In a 0 to 30 psi dial gauge, this curved tube turns air pressure into movement. Positions are x (right) and y (up) from the pointer's axis.

- Root: held airtight in a brass socket whose side face is at x = -7. The tube's centreline crosses it at (-7.0, -19.3), heading right and 20° down into the socket. The socket's pocket will be cut to suit, up to 10 mm along the pointer's axis and 3 mm across.
- Tip: at 20 psi it ends at (20.3, 4.2), heading down and 20° to the right. A brass clip closes it and carries a link pin 3.5 mm further on.
- From 0 to 30 psi the pin must move about 2.1 mm, evenly and repeatably.
- Room: between 17.5 and 24 mm from the pointer's axis, and 5 mm to either side of the tube's mid-plane.
- Both ends are joined without harming its spring.
- Quantity: 50,000 a year.

Pressure tries to round a flattened tube, and a curved one then opens. Phosphor bronze springs back well and takes soft solder at a heat that leaves its temper alone.

At 20 psi the two ends fit one arc of 20.5 mm radius through 230°, with 3 mm straight at each end for the joints. The section is a flat oval, 9 mm along the pointer's axis and 2 mm across, which stays inside the room.

The wall is 0.15 mm. A thicker one would stiffen the flat sides quickly and cost travel. I expect the tube to open 4.3° at 30 psi. With the pin 28.6 mm from the centre of swing, that gives 2.1 mm. Stress should be near 120 MPa; both figures are to be tested.

Thin round tube is rolled flat, curved, cut off and stress relieved, so that the zero doesn't creep. One section and one radius keep the tooling simple.

The model, in CadQuery:

```python
"""Bourdon tube."""

import math

import cadquery as cq


def polar(radius, angle):
    return (
        radius * math.cos(math.radians(angle)),
        radius * math.sin(math.radians(angle)),
    )


TUBE_R, TUBE_W, TUBE_H, TUBE_WALL = 20.5, 2, 9, 0.15
TUBE_FROM = 250
TUBE_ARC = 230
TUBE_ROOT = 3
TUBE_TIP = 3

# Drawn with the root on +X, then turned to TUBE_FROM
path = (
    cq.Workplane("XY")
    .moveTo(TUBE_R, TUBE_ROOT)
    .lineTo(TUBE_R, 0)
    .threePointArc(polar(TUBE_R, -TUBE_ARC / 2), polar(TUBE_R, -TUBE_ARC))
    .polarLine(TUBE_TIP, -TUBE_ARC - 90)
    .wire()
)

tube = (
    cq.Workplane("XZ", origin=(TUBE_R, TUBE_ROOT, 0))
    .slot2D(TUBE_H, TUBE_W, 90)
    .slot2D(TUBE_H - 2 * TUBE_WALL, TUBE_W - 2 * TUBE_WALL, 90)
    .sweep(path)
    .rotate((0, 0, 0), (0, 0, 1), TUBE_FROM)
)

result = tube
```
